The brush roller of a cleaning robot is driven at one end and must pull off that end without tools. Design the short shaft that stays behind. From the roller's end face outward, two 6001 C3 bearings sit side by side from 3.4 to 19.4 mm, then a belt pulley with a 12.03 mm bore, whose hub starts at 19.4 and whose rim ends at 34.4 mm. An M4 set screw at 28 mm holds the pulley. Inward, the roller has a socket that narrows from 12.4 to 12.06 mm over a depth of 17 mm, and a notch for a 4 mm cross pin at 6.6 mm. It turns at 1,200 rpm with up to 1.8 N m, in damp dust, 2,000 a year.

The seats on this shaft are round and on one axis, so it is turned, in two chuckings. Stainless 303 machines easily and doesn't rust in damp dust, where rust would lock the roller on.

The bearing seat is 12.005 mm, a k5 fit. The belt's pull turns relative to the inner rings, so they must not creep; the bearings' C3 clearance allows for the press fit. A 16 mm collar, 3 mm long, stops them on the roller's side, and the pulley's hub closes the stack on the other.

The inner end is 11.9 mm across and has a 4 mm tapered nose, so the roller finds it without being watched. A reamed 3.98 mm hole holds the cross pin, which drives the roller through its notch and lets it slide off.

Under the pulley a flat, 5 mm from the axis, gives the set screw a seat. The burr it raises there can't jam the bore when the pulley is drawn off.

The part in FreeCAD (millimetres):

```python
"""Drive stub. Z points outward along its axis, from the middle of the roller, whose end face is at 201.6."""

import FreeCAD as App
import Part
from FreeCAD import Vector

ROLLER_END = 201.6
HOOD_Y = 205
BELT_Y = 229.75
DOG_Y = 195


def shaft(profile):
    """Revolves an outside profile, closed along the axis."""
    corners = [(0, profile[0][1]), *profile, (0, profile[-1][1])]
    points = [Vector(r, 0, z) for r, z in corners]
    face = Part.Face(Part.makePolygon(points + points[:1]))
    return face.revolve(Vector(0, 0, 0), Vector(0, 0, 1), 360)


STUB_D = 12.005


def stub_profile(seat, end):
    """A roller stub: 12 k5 for C3 bearings, a collar, and the pin that enters the roller."""
    return [(5.5, end), (STUB_D / 2, end - 0.5), (STUB_D / 2, seat), (8, seat), (8, ROLLER_END + 0.4), (5.95, ROLLER_END + 0.4), (5.95, 187), (3.5, 183)]


DRIVE_STUB = stub_profile(HOOD_Y, BELT_Y + 6.25)
STUB_FLAT = 5

stub = shaft(DRIVE_STUB)
stub = stub.cut(Part.makeCylinder(3.98 / 2, 20, Vector(0, -10, DOG_Y), Vector(0, 1, 0)))
stub = stub.cut(Part.makeBox(20, 10 - STUB_FLAT, 14, Vector(-10, -10, BELT_Y - 4)))

result = stub
Part.show(result)
```
